We need the upper front cover of a benchtop laboratory cabinet, 300 a year. It fills a space 370 mm wide, 240 high and 98 deep in front of a steel bulkhead. Measure x and y from its lower left front corner.

Screws come through the bulkhead at (60, 14), (240, 14), (60, 224) and (310, 224). A 1.3 kg touchscreen shows 212 x 158 mm centred on (148, 121); the ears that carry it lie 18 mm behind the front, at x 21 and 275, y 61 and 181. An emergency stop with a 16 mm neck sits at (318, 192) and is pressed with 25 N. An 8 mm lamp sits at (318, 120).

Below, the cabinet's right front corner is cut off at 45 degrees, 98 mm from each side, and the cover should lead into that cut. The shelf underneath meets the bulkhead in a 1.5 mm radius. Users wipe everything with 70% ethanol.

The loads are small: a 13 N screen and a 25 N push. Shape and finish decide. At 300 a year I cast it in polyurethane in a two-part mould and paint it; an injection tool would be spread over too few pieces.

The wall is an even 4 mm. The sides have 0.5 degrees of draft, which costs about 0.9 mm over the depth. Outer edges are rounded to 3 mm.

A slanted facet takes off the lower right corner. It starts at x = 277 on the front's lower edge and runs out about 90 mm up the right edge, so the cover leads into the cut corner below.

Four ribs, 10 mm wide, run back to the bulkhead along the top and bottom walls. Four 10 mm bosses end 18 mm behind the front, where the screen's ears lie. All eight have 2.8 mm holes for 3.5 mm tapping screws, drilled after casting. A 1.5 mm chamfer along the lower rear edge clears the shelf's bend.

CAD program (CadQuery, mm):

```python
"""Hood. x = 0 is its left side and z = 0 its front, with the bulkhead at z = -98.
Its lower edge lies at y = 460, so y here is the brief's y plus 460."""

import cadquery as cq

WIDTH = 370
TOP = 700
BEND_R = 1.5
SEAM, FACET_TOP = 460, 555                  # the hood's lower edge; the facet's slope on the front, 95 up to 98 across
CORNER = 98                                 # the hood's depth, and what the cut corner below takes off front and side
FRONT_END = WIDTH - CORNER
HOOD_WALL, DRAFT = 4, 0.5
HOOD_SCREWS = [(60, 474), (240, 474), (60, 684), (310, 684)]
SCREEN, SCREEN_SIZE = (148, 581), (212, 158)
SCREEN_SCREWS = [(SCREEN[0] + x, SCREEN[1] + z) for x in (-127, 127) for z in (-60, 60)]
STOP = (318, 652)
LAMP = (318, 580)


def rod(d, z0, z1, at):
    return cq.Workplane("XY", origin=(0, 0, z0)).pushPoints(at).circle(d / 2).extrude(z1 - z0)


middle, size = (WIDTH / 2, (SEAM + TOP) / 2), (WIDTH, TOP - SEAM)
facet = cq.Vector(1 / CORNER, -1 / (FACET_TOP - SEAM), 1 / CORNER)


def form(inset, r):
    beyond_facet = (
        cq.Workplane(cq.Plane(origin=(FRONT_END + 5, SEAM, 0), normal=facet))
        .workplane(offset=-inset)
        .rect(2000, 2000)
        .extrude(1000)
    )
    return (
        cq.Workplane("XY", origin=(*middle, -CORNER))
        .rect(size[0] - 2 * inset, size[1] - 2 * inset)
        .extrude(CORNER - inset, taper=DRAFT)
        .cut(beyond_facet)
        .edges()
        .filter(lambda e: e.Center().z > 1 - CORNER)
        .fillet(r)
    )


hood = form(0, 3).cut(form(HOOD_WALL, 1))

for x, z in HOOD_SCREWS:  # screw ribs
    y0, y1 = (SEAM + 2, z + 5) if z < middle[1] else (z - 5, TOP - 2)
    rib = cq.Workplane("XY").box(10, y1 - y0, CORNER - 2, centered=False)
    hood = hood.union(rib.translate((x - 5, y0, -CORNER)))
hood = hood.union(rod(10, -18, -2, SCREEN_SCREWS))

# clears the shelf's bend
bend = (
    cq.Workplane("YZ")
    .polyline([(SEAM, -CORNER), (SEAM + BEND_R, -CORNER), (SEAM, BEND_R - CORNER)])
    .close()
    .extrude(WIDTH)
)
screen = (
    cq.Workplane("XY")
    .center(*SCREEN)
    .rect(*SCREEN_SIZE)
    .extrude(-HOOD_WALL)
    .edges("|Z")
    .fillet(2)
)

hood = (
    hood.cut(bend)
    .cut(screen)
    .cut(rod(16.4, -HOOD_WALL, HOOD_WALL, [STOP]))
    .cut(rod(8.4, -HOOD_WALL, HOOD_WALL, [LAMP]))
    .cut(rod(2.8, -CORNER, 14 - CORNER, HOOD_SCREWS))
    .cut(rod(2.8, -18, 13 - 18, SCREEN_SCREWS))
)

result = hood
```
